- Floor, nose and stern of a tracked robot's hull; carries a 28 kg battery and a water tank.
- Datum: middle plane (x), y aft, z up from the ground.
- Welds between two side plates, inner faces at x ±220.
- Room: y −580 to 670, z 95 to 377.
- Four M8 nuts of each sprocket bearing, on a 96 mm circle at y 572, z 116, the upper two at y 527, z 134 and y 590, z 161, stand inside the side plates and must stay outside this part.
- Stern: a 76.1 mm pipe at x 0, z 261, with 2.5 mm scatter; its collar's M6 screws at ±60, ±30 from the pipe. M16 knob at x 140, z 300. Hand access at x −148, z 290, closed by a plate with M6 screws at ±58, ±60.
- Three M16 cable glands through the nose.
- Hose side pull at the collar: 1.2 kN.
- Water gets in and must run out.
- 60 a year.

The tub has to join floor, nose and stern with few seams, so it is one 3 mm S235 sheet, 440 mm wide, laser-cut and bent three times. S235 welds readily to the side plates.

The floor lies at z 108 and is flat from y −441 to 420. Behind that it climbs to z 208 at the stern, which takes it over the sprocket bearings' nuts. A floor kept flat to the stern would leave the upper ones inside the hull.

The pipe's opening is 82 mm, nearly 3 mm clear all round, so a scattered pipe still passes. The access opening is 108 × 112 mm with 24 mm corner radii; these leave metal for the clinch nuts at its corners. All M6 nuts sit in 8.7 mm holes, because 3 mm of sheet is too thin for a good thread.

Four 8 mm drains lie near the corners of the flat floor, its lowest part.

The part in CadQuery (millimetres):

```python
"""Tub."""

from math import hypot
import cadquery as cq

CLINCH_HOLE = {4: 5.4, 5: 6.4, 6: 8.7}


def corners(a, b, centre=(0, 0)):
    return [(centre[0] + i * a / 2, centre[1] + j * b / 2) for i, j in ((1, 1), (-1, 1), (-1, -1), (1, -1))]


HULL_X, SIDE_T, TUB_T, FLOOR_Z, STERN_Y = 225, 5, 3, 108, 652
INSIDE_X = HULL_X - SIDE_T
TUB = [(-558, 360), (-441, FLOOR_Z), (420, FLOOR_Z), (STERN_Y, 208), (STERN_Y, 372)]
DECK_Z = 378
BRIDGE_T = 8
RELEASE_AT = (140, 300)
HATCH_AT = (-148, 290)
HATCH = (108, 112)
NOSE_GLAND_X = (-150, 0, 150)
NOSE_GLAND_DOWN = 24
ELBOW_R = 95
SOCKET = 6
RISER_T = 20
PIPE_Z = DECK_Z - BRIDGE_T - RISER_T + SOCKET - ELBOW_R
PIPE_WAY = 82
COLLAR_SCREWS = corners(120, 60, (0, PIPE_Z))
DRAINS, DRAIN_D = corners(360, 820, (0, -10)), 8
HATCH_SCREWS = corners(HATCH[0] + 8, HATCH[1] + 8, HATCH_AT)


def outward(a, b):
    """The unit normal (y, z) of a panel of the section, facing out of the tub."""
    length = hypot(b[0] - a[0], b[1] - a[1])
    return (b[1] - a[1]) / length, (a[0] - b[0]) / length


def fold(section, thickness, half):
    """Folded sheet. The section (y, z) is its inside, run from -half to half along x; the inside bend radius is the thickness."""
    normals = [outward(a, b) for a, b in zip(section, section[1:])]
    outside = []
    for p, m, n in zip(section, normals[:1] + normals, normals + normals[-1:]):
        k = thickness / (1 + m[0] * n[0] + m[1] * n[1])
        outside.append((p[0] + k * (m[0] + n[0]), p[1] + k * (m[1] + n[1])))
    sheet = cq.Workplane("YZ").polyline(section + outside[::-1]).close().extrude(half, both=True)
    for points, radius in ((section, thickness), (outside, 2 * thickness)):
        for y, z in points[1:-1]:
            sheet = sheet.edges(cq.selectors.NearestToPointSelector((0, y, z))).fillet(radius)
    return sheet


def drill(plane, points, d):
    return plane.pushPoints(points).circle(d / 2).extrude(TUB_T)


# Stern points are (x, z), and the tools run inward from the outer face.
STERN = cq.Workplane("XZ", origin=(0, STERN_Y + TUB_T, 0))
ny, nz = outward(*TUB[:2])
NOSE_PLATE = cq.Workplane(cq.Plane(
    (0, TUB[0][0] - nz * NOSE_GLAND_DOWN, TUB[0][1] + ny * NOSE_GLAND_DOWN), (1, 0, 0), (0, ny, nz)
))

hatch = STERN.center(*HATCH_AT).rect(*HATCH).extrude(TUB_T).edges("|Y").fillet(24)

result = (
    fold(TUB, TUB_T, INSIDE_X)
    .cut(drill(STERN, [(0, PIPE_Z)], PIPE_WAY))
    .cut(drill(STERN, COLLAR_SCREWS, CLINCH_HOLE[6]))
    .cut(drill(STERN, [RELEASE_AT], 16.5))
    .cut(hatch)
    .cut(drill(STERN, HATCH_SCREWS, CLINCH_HOLE[6]))
    .cut(drill(NOSE_PLATE, [(x, 0) for x in NOSE_GLAND_X], 16.5))
    .cut(drill(cq.Workplane("XY", origin=(0, 0, FLOOR_Z - TUB_T)), DRAINS, DRAIN_D))
)
```
